An electric feed mixer takes its power from a cable that comes down from the barn roof. The cable runs over a pulley head on a mast, and the head must turn freely to follow it. This part is the head's upright pivot.

Datum: the top face of the mast's bush.
- The bush has a 32.3 mm bore and is 110 mm long.
- A bought set collar, 32 mm bore and 16 mm wide, goes under the bush to keep the head from lifting.
- The supply cable, 20 mm thick, passes down through the pivot's middle and must not chafe. It runs on and off a reel about 0.9 m below, and leans up to about 10° from upright as it winds across the drum.
- The pulley's two steel side plates stand on top. Each is 4 mm thick and 44 mm long at the foot, with 30 mm between them.
- A snagged cable can pull sideways with 500 N, 310 mm above the bush.
- Outdoor damp, slow turning, 25 a year.

The cable goes through the middle, so the pivot is a hollow pin with a head. It is turned from S235 bar and drilled through. Mild steel suits the welding of the side plates, and zinc keeps off rust.

The 24 mm bore leaves 2 mm round the cable. A 2 mm chamfer is enough at the top, where the cable comes straight down off the pulley. At the foot it leans toward the reel, and as it runs it would chafe on the edge between bore and chamfer. So the bore ends there in a smooth 3 mm radius. That takes 3 mm of the 4 mm wall, so the chamfer outside the foot, which leads the collar on, is only 0.5 mm. The shank is 32 mm across and reaches 129 mm below the head: through the bush, through the collar and 3 mm beyond.

The head is 64 mm across and 10 mm thick. It rests on the bush, and the corners of the side plates' feet lie 29 mm from its centre, which leaves 3 mm for the weld. A 500 N snag bends the hollow shank with 155 N m. On 32/24 mm that is about 70 MPa, so the 4 mm wall is enough.

CAD program (OpenSCAD, mm):

```openscad
// Mast swivel. Hollow, for the supply cable. Z = 0 is the top of the head, 10 mm above the bush's top face.

$fn = 96;

CABLE_D = 20;
MAST_BUSH = [45, 110];
SWIVEL_D = 32;
SWIVEL_HEAD = [64, 10];

MAST_COLLAR = [SWIVEL_D, 50, 16];  // DIN 705

d = SWIVEL_HEAD[0];
h = SWIVEL_HEAD[1];
end = -h - MAST_BUSH[1] - MAST_COLLAR[2] - 3;
bore = CABLE_D / 2 + 2;
bore_chamfer = 2;
end_chamfer = 0.5;
foot_r = 3;

// the profile (r, z)
module half_section() {
    polygon(concat(
        [
            [bore, -bore_chamfer],
            [bore + bore_chamfer, 0],
            [d / 2, 0],
            [d / 2, -h],
            [SWIVEL_D / 2, -h],
            [SWIVEL_D / 2, end + end_chamfer],
            [SWIVEL_D / 2 - end_chamfer, end]
        ],
        // the cable leans at the foot, so the bore ends there in a radius
        [for (i = [0 : $fn / 4])
            let (a = 270 - i * 360 / $fn)
            [bore + foot_r + foot_r * cos(a), end + foot_r + foot_r * sin(a)]]
    ));
}

rotate_extrude() half_section();
```
